This part closes one arm of a small drone from below and carries its motor and speed controller. x runs out from the drone's centre, z up from the arm's underside.

- Neck: 0.9 mm side walls, outside half-width 24 at x 36.7, flaring at 75 mm radius. Bosses at x 55, y ±21.3 end at z 9.5.
- Strut: open underside at z 9.2, 24.9 wide at x 72, 23.2 near its round end at x 124.8. Bosses at x 101.5, y ±7.
- Duct: 39.7 mm radius about x 114.5, with a gap under the strut to be filled.
- Motor: hangs at x 114.5 from z 8; four M2 x 4 screws on a 9 mm circle; 1.9 N upward; three leads inward.
- Controller: 21 x 36 x 0.8 board, underside at z 8.4, holes at x 62, y ±15; needs air.
- Sensor board: underside at z 11.7, x 84.7.
- Screws for neck, strut and controller: thread-forming, 1.7 x 5, heads 3.2 wide.
- Pod: its corner reaches x 52.6 at its top edge, z 0, and x 58.3 at z -10.2.
- 200,000 a year.

The neck closes at z 0 but the motor hangs at z 8, so the cover is a stepped PC-ABS moulding. A 0.9 mm plate covers the neck, a piece of duct wall rises from it, and a 1.2 mm tray runs on under the strut. Thrust presses that tray against the strut's rim, so the screws only clamp.

The motor sits 13 mm beyond the strut's screws. Two ribs, 1 mm wide and 3.8 mm high, run from x 93.5 to the motor's axis and stiffen the tray there. The pad under the screw heads is 1.6 mm thick, which leaves 2.4 mm of an M2 x 4 in the motor.

Wells reach up to the neck's bosses and hide the screw heads. The inner edge is cut 3 mm clear of the pod's top edge, leaving a horn on each side for these wells. Seven slots let air to the controller, and two ribs form a channel for the motor's leads and support the sensor board.

The model, in build123d:

```python
"""Arm cover. Closes the neck and the strut from below, and carries the motor and its controller."""

from math import cos, radians, sin, sqrt, tan
from build123d import *

WALL, RIB, DRAFT, BOSS_DRAFT, SHUT_DRAFT = 0.9, 1.0, 1.0, 0.6, 3.0
PLAY = 0.15
PILOT_D = 1.35
CLEAR_D = 2.0
BOSS_D = 3.4
WELL_D = 3.8
ROTOR_AT = 114.5
WAIST, FLARE_R = 48, 75
RING_R, RING_ROOT, RING_END = 48.5, 110.5, 115.5  # the ring's outside is a short oval about these two centres
BORE_R = 39.7
DECK = 16
STRUT_FROM = 72
STRUT_TIP = 124.8
STRUT_TIP_R = 11.6
STRUT_TAPER = 1.2
STRUT_TOP, STRUT_SEAM, STRUT_BOTTOM = 14.5, 9.2, 8
MOTOR_RIB_FROM, MOTOR_RIB_Y, MOTOR_RIB_TOP = 93.5, 9.7, 13  # on the arm cover, inside the strut
DOME_AT = 84.7
CLEAR_WALL = 1.1
STRUT_SCREW_AT, STRUT_SCREW_Y = 101.5, 7
COVER_FROM, COVER_TO, COVER_GAP, CHANNEL_Y = 51, 78, 3, 6  # a cover swings down 30 degrees about its inner end, and then slides off over the pod
COVER_SCREW_AT, COVER_WELL_Z = 55, 9.5
SPAR_Y = 21.3
MOTOR_BASE_D = 14
MOTOR_PCD = 9
BEARING_D = 4
M2_GRIP = 1.6
POD_TURN, POD_W, POD_R = 135, 100, 30
CREST_W = 88.6
ESC_AT = 62
ESC_T = 0.8
ESC_HOLE_Y = 15
RANGER_T = 0.8
RANGER_Z = STRUT_TOP - WALL - CLEAR_WALL - RANGER_T


def slope(angle):
    return tan(radians(angle))


def pair(x, y):
    return [(x, y), (x, -y)]


def post(d, z_from, z_to, taper=0.0):
    """A round post of diameter d at z_from that widens by its taper toward z_to."""
    low, high = sorted((z_from, z_to))
    wide = d / 2 + (high - low) * slope(taper)
    if not taper:
        return Solid.make_cylinder(d / 2, high - low, Plane.XY.offset(low))
    return Solid.make_cone(*((d / 2, wide) if z_from < z_to else (wide, d / 2)), high - low, Plane.XY.offset(low))


def pilot(z_floor, z_mouth):
    """The cored hole for a thread-forming screw, 0.8 d where the screw grips."""
    return post(PILOT_D - 2 * (abs(z_mouth - z_floor) - 2.5) * slope(BOSS_DRAFT), z_floor, z_mouth, BOSS_DRAFT)


def pad(length, width, z_from, z_to, taper=BOSS_DRAFT, r=0.0):
    """A block of that size at z_from that narrows by its taper toward z_to."""
    with BuildPart() as block:
        with BuildSketch(Plane(origin=(0, 0, z_from), x_dir=(1, 0, 0), z_dir=(0, 0, 1 if z_to > z_from else -1))):
            RectangleRounded(length, width, r) if r else Rectangle(length, width)
        extrude(amount=abs(z_to - z_from), taper=taper)
    return block.part


def bar_plan(inset):
    ring, flare, half = RING_R - inset, FLARE_R + inset, WAIST / 2 - inset
    rise = WAIST / 2 + FLARE_R
    run = sqrt((RING_R + FLARE_R) ** 2 - rise**2)
    start, touch = (RING_ROOT - run, half), (RING_ROOT - run * ring / (ring + flare), rise * ring / (ring + flare))
    with BuildSketch() as plan:
        with BuildLine():
            RadiusArc(start, touch, -flare)
            RadiusArc(touch, (RING_ROOT, ring), ring)
            Line((RING_ROOT, ring), (RING_END, ring))
            mirror(about=Plane.XZ)
            ThreePointArc((RING_END, ring), (RING_END + ring, 0), (RING_END, -ring))
            mirror(about=Plane.YZ)
            Line((-start[0], half), start)
            Line((-start[0], -half), (start[0], -half))
        make_face()
    return plan.sketch


def strut_plan(inset):
    r, centre, lean = STRUT_TIP_R - inset, STRUT_TIP - STRUT_TIP_R, radians(STRUT_TAPER)
    x, y = centre + r * sin(lean), r * cos(lean)
    root = y + (x - STRUT_FROM) * tan(lean)
    with BuildSketch() as plan:
        with BuildLine():
            Polyline((x, y), (STRUT_FROM, root), (STRUT_FROM, -root), (x, -y))
            ThreePointArc((x, y), (centre + r, 0), (x, -y))
        make_face()
    return plan.sketch


def under_strut(gap, bottom=-1):
    """What lies under the strut's seam: the arm cover, and the gap in the duct that it closes."""
    with BuildPart() as room:
        with BuildSketch(Plane.XY.offset(bottom)):
            add(strut_plan(-gap - (STRUT_SEAM - bottom) * slope(SHUT_DRAFT)))
        extrude(amount=STRUT_SEAM - bottom, taper=SHUT_DRAFT)
    return room.part


with BuildPart() as strut:
    add(under_strut(0, 0))
    with Locations((ROTOR_AT, 0)):
        add(post(2 * (BORE_R + WALL - 0.15), STRUT_SEAM, 0, DRAFT), mode=Mode.INTERSECT)
        add(post(2 * (BORE_R - 0.15), STRUT_BOTTOM, -1, DRAFT), mode=Mode.SUBTRACT)
with BuildPart() as cover:
    with BuildSketch():
        add(bar_plan(WALL + PLAY))
        with Locations((COVER_FROM, 0)):
            Rectangle(COVER_TO - COVER_FROM, 2 * RING_R, align=(Align.MIN, Align.CENTER), mode=Mode.INTERSECT)
        with Locations((ROTOR_AT, 0)):
            Circle(BORE_R + WALL + PLAY, mode=Mode.SUBTRACT)
        RectangleRounded(CREST_W + 2 * COVER_GAP, CREST_W + 2 * COVER_GAP, POD_R - (POD_W - CREST_W) / 2 + COVER_GAP, rotation=POD_TURN, mode=Mode.SUBTRACT)
    extrude(amount=WALL)
    with BuildSketch():
        add(strut_plan(0))
        with Locations((ROTOR_AT, 0)):
            Circle(BORE_R + WALL / 2, mode=Mode.SUBTRACT)
    extrude(amount=WALL)
    add(strut.part)
    with Locations(*pair(ESC_AT, ESC_HOLE_Y)):
        add(post(BOSS_D, STRUT_SEAM - ESC_T, WALL / 2, BOSS_DRAFT))
        add(pilot(WALL, STRUT_SEAM - ESC_T), mode=Mode.SUBTRACT)
    with Locations(*pair(COVER_SCREW_AT, SPAR_Y)):
        add(post(WELL_D + 2 * WALL, COVER_WELL_Z, WALL / 2, BOSS_DRAFT))
        add(post(WELL_D, COVER_WELL_Z - WALL, -1, BOSS_DRAFT), mode=Mode.SUBTRACT)
        add(post(CLEAR_D + 0.2, 0, DECK), mode=Mode.SUBTRACT)
    with Locations(*pair(DOME_AT, CHANNEL_Y)):  # wire channel; the sensor board lies on it
        add(pad(7, RIB, STRUT_SEAM, RANGER_Z - 0.05, 0))
    with Locations(*pair((MOTOR_RIB_FROM + ROTOR_AT) / 2, MOTOR_RIB_Y)):  # these carry the motor back to the strut's screws
        add(pad(ROTOR_AT - MOTOR_RIB_FROM, RIB, STRUT_SEAM, MOTOR_RIB_TOP))
    with Locations((ROTOR_AT, 0)):
        add(post(MOTOR_BASE_D, STRUT_SEAM, STRUT_BOTTOM + M2_GRIP))
        add(post(BEARING_D + 0.4, 0, DECK), mode=Mode.SUBTRACT)
        with PolarLocations(MOTOR_PCD / 2, 4, 45):
            add(post(2.3, 0, DECK), mode=Mode.SUBTRACT)
    with Locations(*pair(STRUT_SCREW_AT, STRUT_SCREW_Y)):
        add(post(CLEAR_D + 0.2, -1, DECK), mode=Mode.SUBTRACT)
    with BuildSketch():
        with Locations((STRUT_SCREW_AT, 0)):  # way for the motor's leads
            RectangleRounded(8.5, 4, 1)
        with Locations((ESC_AT + 2, 0)), GridLocations(0, 3.6, 1, 7):  # air for the controller
            SlotOverall(15, 2)
    extrude(amount=DECK, mode=Mode.SUBTRACT)

result = cover.part
```
